- Passes the turning of a robot's wrist from one gear to another, at equal speed and in the same direction.
- Both neighbours have 51 teeth of module 1, 20° pressure angle, and turn on parallel axes 91 mm apart. This gear runs midway between them.
- Along the axis, from the arm's middle plane: the neighbours' teeth lie at 47 to 53.5 mm, a turning flange ends at 47, and a cover begins at 55.
- It runs on a 6804 bearing (20 × 32 × 7 mm), which lies at 47.3 to 54.3 mm.
- The driving gear gives 12 Nm continuously and 19 Nm at peak, both ways, through ±60° at up to 180°/s.
- Greased, under a closed cover.
- The shop hobs teeth but can't grind them.
- 200 a year.

Half of 91 mm is 45.5 mm, and with a 51-tooth neighbour of module 1 that leaves exactly 40 teeth.

The tooth force is 12 Nm / 25.5 mm = 471 N, and 745 N at peak. The face can't grow to ease it: flange and cover leave 8 mm. I make the gear 7 mm wide, as wide as its bearing. It then runs 0.3 mm off the flange and 0.7 mm off the cover, and shares 6.2 mm of face with each neighbour.

So the steel must do the work. I estimate 890 MPa on the flanks at the continuous torque, too much for soft steel. 31CrMoV9 bar, bought quenched and tempered for a strong core, is hobbed, tumbled to break sharp edges, then gas-nitrided 0.2 mm deep to 62 HRC. Without a quench after cutting it hardly distorts, so no grinding is needed.

The 32.04 mm bore is bonded to the bearing. Under the teeth 2.7 mm of rim remains, more than a tooth's height. Each tooth is 0.04 mm thin for backlash.

The model, in FreeCAD:

```python
"""Idler gear. z = 0 is its face beside the flange, 47.3 mm from the arm's middle plane; z grows toward the cover."""

import math
import FreeCAD as App
import Part
from FreeCAD import Vector

UP = Vector(0, 0, 1)
SLIP = 0.04  # play of a spigot, or of a seat that is bonded with retaining compound
BEARINGS = {  # ISO 15, thin deep-groove series, and one slim crossed roller ring: bore, outside, width
    6801: (12, 21, 5), 6802: (15, 24, 5), 6803: (17, 26, 5), 6804: (20, 32, 7), 6806: (30, 42, 7),
    6707: (35, 44, 5), 6808: (40, 52, 7), 6810: (50, 65, 7), 6811: (55, 72, 9), 6820: (100, 125, 13), "RA10008": (100, 116, 8),
}
GEAR_MODULE = 1
IDLER_TEETH = 40
PRESSURE_ANGLE = 20
BACKLASH = 0.04
IDLER_BEARING = 6804


def polar(radius, angle):
    return radius * math.cos(math.radians(angle)), radius * math.sin(math.radians(angle))


def gear_outline(teeth, z=0):
    """Involute teeth, of which the first lies on the x axis."""
    pitch, slant = GEAR_MODULE * teeth / 2, math.radians(PRESSURE_ANGLE)
    base_r, root, tip = pitch * math.cos(slant), pitch - 1.25 * GEAR_MODULE, pitch + GEAR_MODULE

    def flank(k, side):
        rolls = [(r, math.acos(min(1, base_r / r))) for r in (root, pitch, tip)]
        half = (math.pi * GEAR_MODULE / 2 - BACKLASH) / (2 * pitch) + math.tan(slant) - slant
        return [Vector(*polar(r, 360 * k / teeth + side * math.degrees(half - math.tan(roll) + roll)), z) for r, roll in rolls]

    edges = []
    for k in range(teeth):
        rise, fall = flank(k, -1), flank(k, 1)[::-1]
        edges += [
            Part.Arc(*rise).toShape(),
            Part.LineSegment(rise[2], fall[0]).toShape(),
            Part.Arc(*fall).toShape(),
            Part.LineSegment(fall[2], flank((k + 1) % teeth, -1)[0]).toShape(),
        ]
    return Part.Face(Part.Wire(edges))


def make_idler_gear():
    _, outside, width = BEARINGS[IDLER_BEARING]
    gear = gear_outline(IDLER_TEETH).extrude(UP * width)
    return gear.cut(Part.makeCylinder((outside + SLIP) / 2, width))


result = make_idler_gear()
Part.show(result)
```
